A vertical chain drives a cart's axle from a gearbox above. A lower guard covers the axle end; this one covers the rest.

- Datum: x from the chain's mid-plane (gearbox at +x), y from the axle's centre line, z from the top of a cross tube.
- Upper sprocket: centre z = 157, chain outside radius 72. Its hub reaches x = −46.
- Tensioner sprocket: with the chain tight, its teeth reach no further forward than y = −116.5, at z = −33.
- Gearbox bed: starts at x = 38, underside at z = 0. The gearbox's side stands at x = 86.
- Tensioner's plate: 15 mm thick from x = 46, y = −110 to 10, hangs from the bed down to z = −73. The tensioner's bolt sits in a slot in it, 22 mm wide, y = −81 to −13, and moves from y = −62 to −24 as the chain wears.
- Hood: screwed on, encloses the drive from z = −63 upward.
- Front tube: rear face at y = −128, from z = 0 to 100.
- Cross tube: y = 95 to 195, with M6 threads at x = −117, y = 128 and 162.
- Lower guard: top edge at z = −108, left side at x = −91. That side has a slot 60 mm wide, open upward from the 50 mm axle at z = −178, which must be closed. The right side, at x = 49, has the same slot; 45 mm beyond it runs the frame's side tube.
- It must come off toward −x with gearbox and chain in place.
- 40 a year.

Since it has to slide off sideways past the gearbox, the guard is a box without a right side. Its edge lies at x = 44: the front wall passes 5 mm in front of the gearbox's bed, and the rear wall well behind it. Above the bed the gearbox stands 42 mm from the edge, and the hood keeps hands out of that gap. Below the bed the side is open for 108 mm down to the lower guard, and a hand can reach the chain from below. The tensioner's designer is asked to enlarge the tensioner's plate to close this: y = −121 to 90, down to z = −106, with a tongue 56 mm wide that runs down the lower guard's right slot to z = −167, its end hollowed to a 30 mm radius round the axle, which leaves 5 mm. The plate's slot stays open beside the bolt's nut, 27 mm from the chain. A 2 mm sheet, 110 mm long and 40 mm high, is asked for to cover it: clamped between the plate and the tensioner's spacer sleeve, with its bolt hole 58 mm from the front end, it covers the slot from new chain to worn. The sleeve is to be shortened by 2 mm to keep the sprocket in line. Until the larger plate and the sheet are fitted, the chain can be reached and the cart must not run. This guard is drawn to suit them: its front wall ends 2 mm short of the plate, where one that stopped short of the bed would leave a 10 mm slot. One blank of 3 mm S235 is laser cut and folded, then powder coated.

The front wall's inside lies at y = −123, which clears the tensioner's teeth by 6.5 mm; its outside clears the front tube by 2 mm. The roof's inside is at z = 252, 23 mm above the chain. The front and left walls run on down to 2 mm above the lower guard.

A tongue 100 mm wide continues the left wall downward. It passes 1 mm outside the lower guard and runs down to the axle's centre line, z = −178, with a notch of 30 mm radius round the axle. A straight end 5 mm above the axle would leave a 14 mm hole at each side of the axle's top, 57 mm from the chain, where ISO 13857 asks for 120 mm. The notch leaves 5 mm round the axle, still slides off along it, and needs no separate cover.

A foot turns outward onto the cross tube. Its two M6 bolts are reached from above, outside the guard.

CAD program (build123d, mm):

```python
"""Upper chain guard. Stands on the cross tube at z = 0 and slides off toward -x; x = 0 is its left wall's outside, 95 left of the chain's mid-plane. Its tongue covers the lower guard's left slot down to the axle's centre line, notched round the axle. Its right side is open."""

from build123d import *

Z = Vector(0, 0, 1)
CLEAR = {3: 3.4, 4: 4.5, 5: 5.5, 6: 6.6, 8: 9, 10: 11, 12: 13.5, 16: 17.5, 20: 22}  # ISO 273, medium
SHEET = 3
RAIL_H = 95
BASE_H = 30
PACKER_T = 5
RAIL_Z = BASE_H + PACKER_T
RAIL_TOP = RAIL_Z + RAIL_H
AXLE_D = 50
WHEEL_D = 300
AXLE_Z = RAIL_TOP + WHEEL_D / 2
BLOCK_H = 57.2
SHIM_T = 1
TUBE = 100
WALL = 6
PAD_T = 20
FRAME_Z = AXLE_Z + BLOCK_H + SHIM_T + PAD_T + TUBE / 2
DECK = FRAME_Z + TUBE / 2
GUARD_Y = (-126, 95)
GUARD_FRONT = 70
UPPER_W = 139  # past the gearbox's bed, to 2 short of the tensioner's plate
UPPER_H = 255
UPPER_BACK = 180
UPPER_FOOT = 40
UPPER_TONGUE = 100
UPPER_BOLTS = [(-22, y) for y in (128, 162)]


def block(x, y, z, mode=Mode.ADD):
    """A box between two values of each of x, y and z."""
    with Locations((sum(x) / 2, sum(y) / 2, sum(z) / 2)):
        Box(*(abs(b - a) for a, b in (x, y, z)), mode=mode)


def both(size):
    return (-size / 2, size / 2)


def rods(d, low, high, points=((0, 0),), on=Location(), mode=Mode.ADD):
    """Round bars at the points of a place, from low to high along its z."""
    with Locations(*[on * Pos(x, y, (low + high) / 2) for x, y in points]):
        Cylinder(d / 2, abs(high - low), mode=mode)


def holes(d, points, on=Location(), depth=WALL + 1):
    """Holes that reach depth to either side of a place's plane."""
    rods(d, -depth, depth, points, on, Mode.SUBTRACT)


def outline(points, radii, plane=Plane.XY):
    """A polygon with a radius at each corner."""
    radii = radii if isinstance(radii, list) else [radii] * len(points)
    with BuildSketch(plane) as sketch:
        with BuildLine():
            Polyline(*points, close=True)
        make_face()
        for point, radius in zip(points, radii):
            if radius:
                fillet(sketch.vertices().sort_by_distance(point)[0], radius)
    return sketch.sketch


def fold(points, t, r, plane, span):
    """Folded sheet of thickness t, left of the line through points, with inside radius r; it spans a range along the plane's normal."""
    line = [Vector(p) for p in points]
    ways = [(b - a).normalized() for a, b in zip(line, line[1:])]
    pairs = list(zip([ways[0], *ways], [*ways, ways[-1]]))
    left = [p + Z.cross(u + v) * (t / (1 + u.dot(v))) for p, (u, v) in zip(line, pairs)]
    turns = [u.cross(v).Z for u, v in pairs]
    near = [0 if abs(k) < 1e-6 else r + t * (k > 0) for k in turns]
    far = [0 if abs(k) < 1e-6 else r + t * (k < 0) for k in turns]
    extrude(outline(line + left[::-1], near + far[::-1], plane.offset(span[0])), amount=span[1] - span[0], dir=plane.z_dir)


(front, rear), bend, axle = GUARD_Y, 2 * SHEET, AXLE_Z - DECK
with BuildPart() as part:
    fold([(UPPER_W, UPPER_BACK), (0, UPPER_BACK), (0, front), (UPPER_W, front)], SHEET, SHEET, Plane.XY, (bend, UPPER_H - bend))
    fold([(0, rear - 5), (0, front), (UPPER_W, front)], SHEET, SHEET, Plane.XY, (axle + GUARD_FRONT + 2, bend))
    fold([(UPPER_W, UPPER_H), (0, UPPER_H), (0, bend)], SHEET, SHEET, Plane.XZ, (bend - UPPER_BACK, -front - bend))
    fold([(-UPPER_FOOT, 0), (SHEET, 0), (SHEET, 2 * bend)], SHEET, SHEET, Plane.XZ, (bend - UPPER_BACK, -rear - 15))
    block((0, SHEET), both(UPPER_TONGUE), (axle, 0))
    holes(AXLE_D + 10, [(0, axle)], Location(Plane.YZ))  # the tongue's notch, 5 clear of the axle
    holes(CLEAR[6], UPPER_BOLTS)

result = part.part
```
